The thumb works a hand-held pipette through this button for hours, pressing with up to 35 N and twisting it 45° against about 20 N·mm to unlock the volume dials. It sits on a plastic stem whose hub is 15 mm across, with a flat rim 1.2 mm wide as datum, a bead 15.64 mm across lying 0.7 to 0.95 mm below the rim, and a slot 1.55 mm wide and 1.1 mm deep across the whole hub; at the bottom of the stroke the cap's chimney comes within 4.6 mm of the rim. Springs return the plunger, so nothing pulls on the button but its own inertia at the upper stop; it is wiped with 70% ethanol, and we need 5,000 a year.

Pressing, twisting and staying on are given to three separate features. Thrust goes through a flat seat onto the hub's rim. Twist goes through a 1.4 mm blade across the socket, which reaches 1 mm into the slot and so stops 0.1 mm short of its floor; with contact about 7 mm from the axis, 20 N·mm is only 20 / (2 × 7) = 1.4 N at each end.

A groove in the socket holds the button on. The socket is 15.04 mm across, so the stem's bead must squeeze past 0.3 mm a side before it springs into the 15.68 mm groove. That is enough where only inertia pulls. PP bends that far without cracking and stands ethanol, and moulding forms groove and blade in one piece.

The top is a low dome 18.6 mm across with a 0.9 mm round at its edge, which spreads 35 N over up to 272 mm², or 0.13 MPa on the thumb at best. The skirt ends 2.1 mm below the rim, well clear of the chimney.

CAD program (OpenSCAD, mm):

```openscad
// Plunger button, thumb side up. The hub's rim meets its seat at z = 1.5, not at z = 0.

$fn = 96;

HUB_D = 15;
BUTTON_D = 18.6;
BUTTON_H = 3.8;
BUTTON_SEAT = 1.5;
BEAD = 0.32;
BLADE = 1.4;

r = BUTTON_D / 2;
hub = HUB_D / 2 + 0.02;
seat = BUTTON_SEAT;
rim_r = 0.9;  // fillets of the rim
eps = 0.01;

// the dome passes through the top centre and (r, 2.2)
rise = BUTTON_H - 2.2;
dome_r = (r * r + rise * rise) / (2 * rise);
dome_z = BUTTON_H - dome_r;
dome_a = asin((r - rim_r) / (dome_r - rim_r));  // where the dome meets the rim fillet

// the underside of the rim slopes from (hub, -0.6) to (r, -0.2)
slope = atan2(0.4, r - hub);

// heights of the fillet centres
low_z = -0.6 + (r - rim_r - hub) * tan(slope) + rim_r / cos(slope);
high_z = dome_z + (dome_r - rim_r) * cos(dome_a);

function arc(x, z, radius, from, to, n) =
    [for (i = [0 : n]) let (a = from + (to - from) * i / n)
        [x + radius * cos(a), z + radius * sin(a)]];

module section() {
    steps = 32;
    polygon(concat(
        [
            [0, BUTTON_H], [0, 2.2], [hub - 1.2, seat], [hub + BEAD, seat],
            [hub + BEAD, seat - 0.97], [hub, seat - 1.12], [hub, -0.6]
        ],
        arc(r - rim_r, low_z, rim_r, slope - 90, 0, 16),
        arc(r - rim_r, high_z, rim_r, 0, 90 - dome_a, 16),
        [for (i = [steps - 1 : -1 : 1]) let (a = dome_a * i / steps)
            [dome_r * sin(a), dome_z + dome_r * cos(a)]]
    ));
}

union() {
    rotate_extrude() section();

    // the blade that carries the twist
    translate([-(HUB_D + 1) / 2, -BLADE / 2, seat - 1])
        cube([HUB_D + 1, BLADE, 1.7 + eps]);
}
```
